Please do the hinge pin for a folding drone arm. The fork has two 5 mm cheeks, 20 mm over both, with 4 mm holes. Between them sits a lug with a 4 mm bore, PTFE-lined steel bush, 8 mm long and centred.

At full rotor thrust the pin carries 760 N between lug and fork, in every flight. A 6 g landing can bring 1.7 kN. The arm is folded by hand at each end of the day, in wet and dust. The pin must go in from one side and come out again for service. 300 a year.

Bending sets the material. In a hard landing each cheek takes 850 N, centred 7.5 mm from the middle, while each half of the bush pushes 2 mm from it. That gives 850 x 5.5 = 4,675 N mm, and 770 MPa in a pin of 3.96 mm. Soft stainless would bend, so the pin is 420, turned, hardened to 48 HRC and ground. The hard, smooth surface also suits the PTFE lining, and it needs no coating in the wet.

The 0.04 mm of play lets it slide in by hand without a loose hinge.

A 7 mm head, 1.5 thick, stops it at one cheek. At the other a 3.2 mm groove takes a standard E-clip. It begins 20.1 mm from the head, so the fork isn't pinched. The pin runs on to 22.5 mm and ends in a small chamfer for threading it through.

The part in FreeCAD (millimetres):

```python
"""Fold pin."""

import FreeCAD as App
import Part
from FreeCAD import Vector

KNUCKLE_W = 20
FOLD_PIN_D = 4
FOLD_PIN_PLAY, FOLD_PIN_HEAD, CLIP_GROOVE, FOLD_PIN_L = 0.04, (7, 1.5), (3.2, 0.65), 22.5  # groove for DIN 6799 3.2


def turned(profile):
    """A solid of revolution about z from (radius, z) corners."""
    points = [Vector(x, 0, z) for x, z in profile]
    face = Part.Face(Part.makePolygon(points + points[:1]))
    return face.revolve(Vector(0, 0, 0), Vector(0, 0, 1), 360)


r, (head_d, head_h), (groove_d, groove_w), grip = (FOLD_PIN_D - FOLD_PIN_PLAY) / 2, FOLD_PIN_HEAD, CLIP_GROOVE, KNUCKLE_W + 0.1

result = turned([(0, -head_h), (head_d / 2, -head_h), (head_d / 2, 0), (r, 0), (r, grip), (groove_d / 2, grip), (groove_d / 2, grip + groove_w), (r, grip + groove_w), (r, FOLD_PIN_L - 0.3), (r - 0.3, FOLD_PIN_L), (0, FOLD_PIN_L)])
Part.show(result)
```
